Two measuring boards stand on a deck beside warm motors, and moving air would make their readings drift. This part shuts them in. Take the deck's top, midway between two M3 standoffs, as the datum. The standoffs are 45 mm tall, at y = ±74. The boards reach from x = -65 to 65 and from y = -64 to 40, and their plugs and cable bends rise to 41 mm. Leads go down through a grommet, 24 mm across, at x = 40, y = 63, which must also be covered. A 6 mm cable leaves toward -y at x = 57, with its axis 6.8 mm above the deck. There is no load beyond handling. The part should be earthed through its standoffs. Yearly need: 20.

I make an open box, upside down: 150 × 172 mm outside and 45.5 mm high. It is laser-cut from 1 mm 5052-H32, with four sides bent up. It takes in both boards and the grommet. The metal stays bare, so it makes contact with the standoffs through its two M3 screws.

The top rests on the standoffs, and the rim ends 0.5 mm above the deck, so the rim cannot hold the top off its seats. A notch 9 mm wide and 11 mm deep, with a round end, passes the cable with about 1.5 mm at its sides and above it.

The sides stop 3 mm short of the corners, which keeps the bends apart and needs no welding. The slits there, and the gap under the rim, let a little air through. I accept that, since the aim is to stop a draught and not to seal.

The part in FreeCAD (millimetres):

```python
"""Board cover, drawn open side up. The origin is on the outer face of its top, 46 mm above the brief's datum on the deck.
In use it is turned over about x: z here points down to the deck, and the notch at +y here faces the brief's -y."""

import math

import FreeCAD as App
import Part
from FreeCAD import Vector

UP = Vector(0, 0, 1)
SIDES = (-1, 1)
CLEAR = {1.6: 1.8, 2: 2.4, 2.5: 2.9, 3: 3.4, 4: 4.5, 5: 5.5, 6: 6.6, 8: 9}


def drilled(d, depth, spots, along=UP):
    return [Part.makeCylinder(d / 2, depth, spot, along) for spot in spots]


def grid(xs, ys, z):
    return [Vector(x, y, z) for x in xs for y in ys]


def both(size, middle=0):
    return middle - size, middle + size


TALL_STANDOFF = 45
CONVERTER_PLUGS = {"cell": (18, -17), "regulator": (0, 18)}
CONVERTER_AT = (0, -288)
BOX, BOX_AT, BOX_T, BOX_RUN = (150, 172), (-40, -276), 1, 3  # a cover keeps the motor bay's air from shunt and references
BOX_H, BOX_SCREW = TALL_STANDOFF + BOX_T - 0.5, 74
BOX_HOLES = drilled(CLEAR[3], BOX_T, grid([0], both(BOX_SCREW), 0))
CELL_CABLE_X, BOX_NOTCH_W, BOX_NOTCH_H = CONVERTER_AT[0] - CONVERTER_PLUGS["cell"][1], 9, 11


def block(x, y, z):
    return Part.makeBox(x[1] - x[0], y[1] - y[0], z[1] - z[0], Vector(x[0], y[0], z[0]))


def lip_section(origin, way, run, height, thickness):
    """A flat run that is bent up; the origin lies under the lip's outer face, and way points outward."""

    def at(u, z):
        return origin + way * u + UP * z

    outer, inner = 2 * thickness, thickness  # bend radii
    c = outer  # the bend's centre is this far in from the outer face and up from the underside
    k = math.sqrt(0.5)
    edges = [
        Part.LineSegment(at(-run, 0), at(-c, 0)),
        Part.Arc(at(-c, 0), at(-c + outer * k, c - outer * k), at(0, c)),
        Part.LineSegment(at(0, c), at(0, height)),
        Part.LineSegment(at(0, height), at(-thickness, height)),
        Part.LineSegment(at(-thickness, height), at(-thickness, c)),
        Part.Arc(at(-thickness, c), at(-c + inner * k, c - inner * k), at(-c, thickness)),
        Part.LineSegment(at(-c, thickness), at(-run, thickness)),
        Part.LineSegment(at(-run, thickness), at(-run, 0)),
    ]
    return Part.Face(Part.Wire([e.toShape() for e in edges]))


x, y = BOX[0] / 2, BOX[1] / 2
cover = block(both(x - BOX_RUN), both(y - BOX_RUN), (0, BOX_T))
lips = []
for side in SIDES:
    section = lip_section(Vector(side * x, -(y - BOX_RUN), 0), Vector(side, 0, 0), BOX_RUN, BOX_H, BOX_T)
    lips.append(section.extrude(Vector(0, 2 * (y - BOX_RUN), 0)))
    section = lip_section(Vector(-(x - BOX_RUN), side * y, 0), Vector(0, side, 0), BOX_RUN, BOX_H, BOX_T)
    lips.append(section.extrude(Vector(2 * (x - BOX_RUN), 0, 0)))
cover = cover.multiFuse(lips).removeSplitter()

# way for the cell cable
left, right = both(BOX_NOTCH_W / 2, CELL_CABLE_X - BOX_AT[0])
bottom, top = both(BOX_NOTCH_H, BOX_H)
shoulder = bottom + BOX_NOTCH_W / 2
notch = Part.Wire([
    Part.Arc(Vector(left, y, shoulder), Vector((left + right) / 2, y, bottom), Vector(right, y, shoulder)).toShape(),
    Part.LineSegment(Vector(right, y, shoulder), Vector(right, y, top)).toShape(),
    Part.LineSegment(Vector(right, y, top), Vector(left, y, top)).toShape(),
    Part.LineSegment(Vector(left, y, top), Vector(left, y, shoulder)).toShape(),
])
cover = cover.cut(Part.Face(notch).extrude(Vector(0, -BOX_T, 0)))
for hole in BOX_HOLES:
    cover = cover.cut(hole)

result = cover
Part.show(result)
```
